- Purpose: collects liquid from the two chambers of a diaphragm pump, and holds the two outlet balls.
- Datum: the chambers' flat top faces, and the pump's centre.
- Chamber flanges centred 98.5 mm left and right; four 5/16-18 threads in each on 45.5 x 58.5 mm, screws from above.
- Valve seats 56 mm across and 10 mm thick, with O-rings on both faces; the chamber's pocket takes 6 mm of each.
- Balls: PTFE, 30 mm across. At rest their centres are 9.75 mm above the datum. They must lift 10 mm and no more, and fall back true.
- Outlet: 1 inch NPT, facing rearward, axis 33 mm above the datum, face 41 mm from centre.
- Pressure 8.6 bar, pulsing; lumps up to 5 mm.
- 4,000 a year.

A cross tube with two ball cages inside can only be cored in sand, so this is A356 on one core, ordered in T6. It is parted through the tube, and both flanges are faced in one set-up.

Over each ball stands a domed pocket of 21.5 mm radius in a 4.75 mm wall. At 8.6 bar the hoop stress there is 0.86 × 21.5 / 4.75 = 4 MPa, so the wall is set by casting, not by pressure.

Three cast fingers guide the ball, with 1.8 mm of clearance at each when it rests and 1.6 mm when it is fully lifted. Their undersides slope at 45° and meet it after 10 mm of lift, while liquid and lumps pass between them.

Each seat pocket is 4.1 mm deep, which leaves 0.1 mm of play over the seat. The flanges therefore close metal to metal, and the O-rings seal. Spot faces 18 mm across give the screws flat seats on the drafted flanges.

CAD program (FreeCAD, mm):

```python
"""Discharge manifold, upright as fitted, with +y rearward; z = 0 lies 1.5 mm (SEAM) above the chambers' top faces."""

import math
import FreeCAD as App
import Part
from FreeCAD import Vector

CLEAR_5_16 = 8.8
NPT_1_D, NPT_1_PITCH, NPT_1_DRILL = 33, 2.209, 30
DRAFT = 1
STOCK = 2.5
AXIS_Z = 160
DISCHARGE_Z = 304
CHAMBER_TOP, SEAM = 111, 1.5
DISCHARGE_FACE_Z = AXIS_Z + CHAMBER_TOP + SEAM
DISCHARGE_AXIS = DISCHARGE_Z - DISCHARGE_FACE_Z
BALL_X, FLANGE_W, FLANGE_L, FLANGE_T, FLANGE_R = 98.5, 63, 76, 11, 8.5
FLANGE_HOLES = [(side * BALL_X + x, y) for side in (-1, 1) for x in (-22.75, 22.75) for y in (-29.25, 29.25)]
LAND_W, LAND_L, LAND_R = FLANGE_W - 2 * SEAM, FLANGE_L - 2 * SEAM, FLANGE_R - SEAM  # inside the seam the flanges close metal to metal
FLANGE_SPOT = 18  # flat screw seats on the drafted flanges
TUBE_R, DOME_R, DOME_Z = 17.75, 26.25, 19.5
BORE_R = 13
POCKET_R = 21.5
PORT_R, PORT_Y = 22, 41
PORT_THREAD = 27.5  # the tap's tip, with its gauge plane at the face: a pipe is hand-tight at 10.2
BALL_D, BALL_LIFT = 30, 10
SEAT_T = 10
SEAT_MOUTH = 28
SEAT_ANGLE = 30
SEAT_POCKET, SEAT_BELOW, SEAT_PLAY = 56.6, 6, 0.1
SEAT_ABOVE = SEAT_T + SEAT_PLAY - SEAT_BELOW - SEAM
BALL_REST = BALL_D / 2 / math.sin(math.radians(SEAT_ANGLE)) - SEAT_MOUTH / 2 / math.tan(math.radians(SEAT_ANGLE))
FINGER_R = 16.5
FINGER_T = 5
DIAGONAL = math.sqrt(0.5)

ORIGIN = Vector(0, 0, 0)
X, Y, Z = Vector(1, 0, 0), Vector(0, 1, 0), Vector(0, 0, 1)
TO_BALL = Vector(BALL_X, 0, 0)
TO_AXIS = Vector(0, 0, DISCHARGE_AXIS)


def drafted(reach, u0, u1, v0, v1):
    """One half of a drafted prism, narrowing from the parting plane towards -y."""
    inset = reach * math.tan(math.radians(DRAFT))
    return Part.makeWedge(
        u0 + inset, -reach, v0 + inset, v0, u0,
        u1 - inset, 0, v1 - inset, v1, u1,
    )


def both_halves(half):
    """A drafted half, and its mirror image across the parting plane."""
    return half.fuse(half.mirror(ORIGIN, Y))


def pair(feature):
    """A feature of the right-hand side, and the same on the left."""
    return feature.fuse(feature.rotated(ORIGIN, Z, 180))


def turned(profile, axis):
    """A closed profile turned about an axis through the origin."""
    return Part.Face(profile).revolve(ORIGIN, axis, 360)


def rounded(points, corner, radius):
    """A closed profile through the points, with one corner rounded."""
    tip = points[corner]
    u = (points[corner - 1] - tip).normalize()
    v = (points[(corner + 1) % len(points)] - tip).normalize()
    half_angle = u.getAngle(v) / 2
    start = tip + u * (radius / math.tan(half_angle))
    end = tip + v * (radius / math.tan(half_angle))
    middle = tip + (u + v).normalize() * (radius / math.sin(half_angle) - radius)
    lines = Part.makePolygon([end] + points[corner + 1:] + points[:corner] + [start])
    return Part.Wire(lines.Edges + [Part.Arc(start, middle, end).toShape()])


def domed(radius, z0, centre):
    """An upright cylinder with a half ball on top."""
    cylinder = Part.makeCylinder(radius, centre - z0, Vector(0, 0, z0))
    ball = Part.makeSphere(radius, Vector(0, 0, centre), Z, 0, 90, 360)
    # the half ball's seam line goes to the side of the tube
    return cylinder.fuse(ball.rotated(ORIGIN, Z, 180))


def fingers(top, thickness=FINGER_T):
    """Three fingers that guide a ball and stop its lift; z = 0 is the flange face under it."""
    reach = SEAT_ABOVE - SEAT_PLAY + BALL_REST + BALL_LIFT + BALL_D / 2 * math.sqrt(2)
    tip, root = thickness / 2 - 0.5, thickness / 2 + 0.5
    outline = [
        (FINGER_R + 0.5, -STOCK), (DOME_R, -STOCK), (DOME_R, top),
        (8.6, top), (9, reach - 9), (FINGER_R, reach - FINGER_R),
        (FINGER_R + 0.5, -STOCK),
    ]
    finger = Part.Face(Part.makePolygon([Vector(x, -FINGER_T, z) for x, z in outline]))
    finger = finger.extrude(Vector(0, 2 * FINGER_T, 0))
    section = [(-tip, -STOCK), (tip, -STOCK), (root, top), (-root, top), (-tip, -STOCK)]
    wedge = Part.Face(Part.makePolygon([Vector(0, y, z) for y, z in section]))
    wedge = wedge.extrude(Vector(DOME_R, 0, 0))
    finger = finger.common(wedge)
    return [finger.rotated(ORIGIN, Z, a) for a in (0, 120, 240)]


def manifold_flange():
    """The right-hand flange with its stock, drafted from y = 0."""
    half = drafted(
        FLANGE_L / 2, BALL_X - FLANGE_W / 2, BALL_X + FLANGE_W / 2, -SEAM - STOCK, FLANGE_T + 0.8
    )
    corners = [
        e for e in half.Edges
        if e.BoundBox.YMax < 1 - FLANGE_L / 2 and e.BoundBox.ZLength > FLANGE_T
    ]
    half = half.makeFillet(FLANGE_R, corners)
    rim = [
        e for e in half.Edges
        if abs(e.CenterOfMass.z - FLANGE_T) < 1 and abs(e.CenterOfMass.y) > 1
    ]
    half = half.makeFillet(1.2, rim)
    return both_halves(half)


def port_boss():
    points = [
        Vector(0, -4, 0),
        Vector(PORT_R + 0.7, -4, 0),
        Vector(PORT_R - 0.1, PORT_Y + STOCK, 0),
        Vector(0, PORT_Y + STOCK, 0),
    ]
    return turned(rounded(points, 1, 3.5), Y).translated(TO_AXIS)


def on_tube(p):
    """Whether a point lies on the skin of the round-ended tube."""
    return abs(math.hypot(max(abs(p.x) - BALL_X, 0), p.y, p.z - DISCHARGE_AXIS) - TUBE_R) < 0.01


def on_dome(p):
    """Whether a point lies on the skin of one of the domes."""
    return abs(math.hypot(abs(p.x) - BALL_X, p.y, max(p.z - DOME_Z, 0)) - DOME_R) < 0.01


def edges_where(shape, test):
    """The edges whose ends and middle all pass a test."""
    return [e for e in shape.Edges if not e.Degenerated and all(test(p) for p in e.discretize(3))]


def discharge_casting():
    dome = domed(DOME_R, FLANGE_T - 6, DOME_Z).translated(TO_BALL)
    skirt_points = [
        Vector(DOME_R - 2, 0, FLANGE_T - 1),
        Vector(DOME_R + 4, 0, FLANGE_T - 1),
        Vector(DOME_R + 4, 0, FLANGE_T + 0.1),
        Vector(DOME_R + 0.2, 0, FLANGE_T + 0.6),
        Vector(DOME_R - 0.4, 0, FLANGE_T + 6),
        Vector(DOME_R - 2, 0, FLANGE_T + 6),
    ]
    # the skirt's seam line is hidden in the web
    skirt = turned(rounded(skirt_points, 3, 3.5), Z).rotated(ORIGIN, Z, 180).translated(TO_BALL)
    web = both_halves(drafted(10, BALL_X - FLANGE_W / 2 + 1, BALL_X, FLANGE_T - 2, FLANGE_T + 8))

    # round-ended tube
    left, right = Vector(-BALL_X - TUBE_R, 0, 0), Vector(BALL_X + TUBE_R, 0, 0)
    low_left, low_right = Vector(-BALL_X, 0, -TUBE_R), Vector(BALL_X, 0, -TUBE_R)
    profile = Part.Wire([
        Part.Arc(left, Vector(-BALL_X - TUBE_R * DIAGONAL, 0, -TUBE_R * DIAGONAL), low_left).toShape(),
        Part.LineSegment(low_left, low_right).toShape(),
        Part.Arc(low_right, Vector(BALL_X + TUBE_R * DIAGONAL, 0, -TUBE_R * DIAGONAL), right).toShape(),
        Part.LineSegment(right, left).toShape(),
    ])
    body = turned(profile, X).translated(TO_AXIS)

    # port boss, blended into the tube
    body = body.fuse(port_boss())
    body = body.makeFillet(3, edges_where(body, lambda p: on_tube(p) and abs(p.x) < PORT_R + 1))

    # domes over the balls, blended into the tube
    body = body.fuse(pair(dome))
    body = body.makeFillet(3, edges_where(body, lambda p: on_tube(p) and on_dome(p)))

    for feature in (manifold_flange(), skirt, web):
        body = body.fuse(pair(feature))
    return body


def discharge_core():
    pocket = domed(POCKET_R, -2 * STOCK, DOME_Z).translated(TO_BALL)
    port_bore = turned(
        Part.makePolygon([
            Vector(0, 0, 0),
            Vector(BORE_R - 0.5, 0, 0),
            Vector(BORE_R + 0.5, PORT_Y + 2 * STOCK, 0),
            Vector(0, PORT_Y + 2 * STOCK, 0),
            Vector(0, 0, 0),
        ]),
        Y,
    ).translated(TO_AXIS)
    core = Part.makeCylinder(BORE_R, 2 * (BALL_X - 8), Vector(8 - BALL_X, 0, DISCHARGE_AXIS), X)
    core = core.fuse(port_bore).fuse(pair(pocket))
    for finger in fingers(DISCHARGE_AXIS + TUBE_R):
        core = core.cut(pair(finger.translated(TO_BALL)))
    return core


def seam():
    land = Part.makeBox(LAND_W, LAND_L, SEAM, Vector(-LAND_W / 2, -LAND_L / 2, -SEAM))
    land = land.makeFillet(LAND_R, [e for e in land.Edges if e.BoundBox.ZLength > SEAM / 2])
    width, length = FLANGE_W + 2, FLANGE_L + 2
    return Part.makeBox(width, length, SEAM, Vector(-width / 2, -length / 2, -SEAM)).cut(land)


def port():
    """The faced, chamfered and tapped port, with the stock in front of it."""
    thread_end = PORT_Y - PORT_THREAD
    floor = thread_end - round(1.5 * NPT_1_PITCH + 0.3, 1)
    outline = [
        (0, PORT_Y + 2 * STOCK),
        (PORT_R + 1, PORT_Y + 2 * STOCK),
        (PORT_R + 1, PORT_Y),
        (NPT_1_D / 2 + 1, PORT_Y),
        (NPT_1_D / 2, PORT_Y - 1),
        (NPT_1_D / 2, thread_end),
        (NPT_1_DRILL / 2, thread_end),
        (NPT_1_DRILL / 2, floor),
        (0, floor),
        (0, PORT_Y + 2 * STOCK),
    ]
    return turned(Part.makePolygon([Vector(x, y, 0) for x, y in outline]), Y).translated(TO_AXIS)


def machine_manifold(body):
    """Cuts lands, seams, seat pockets, screw holes and port into the manifold."""
    stock = Part.makeBox(
        3 * BALL_X, 2 * FLANGE_L, 2 * STOCK, Vector(-1.5 * BALL_X, -FLANGE_L, -SEAM - 2 * STOCK)
    )
    seats = [
        Part.makeCylinder(SEAT_POCKET / 2, SEAM + SEAT_ABOVE, Vector(x, 0, -SEAM))
        for x in (-BALL_X, BALL_X)
    ]
    holes = [
        Part.makeCylinder(CLEAR_5_16 / 2, SEAM + FLANGE_T + 1, Vector(x, y, -SEAM))
        for x, y in FLANGE_HOLES
    ]
    spots = [Part.makeCylinder(FLANGE_SPOT / 2, 8, Vector(x, y, FLANGE_T)) for x, y in FLANGE_HOLES]
    return (
        body.cut(stock)
        .cut(pair(seam().translated(TO_BALL)))
        .cut(seats)
        .cut(holes)
        .cut(spots)
        .cut(port())
    )


result = machine_manifold(discharge_casting().cut(discharge_core())).removeSplitter()
Part.show(result)
```
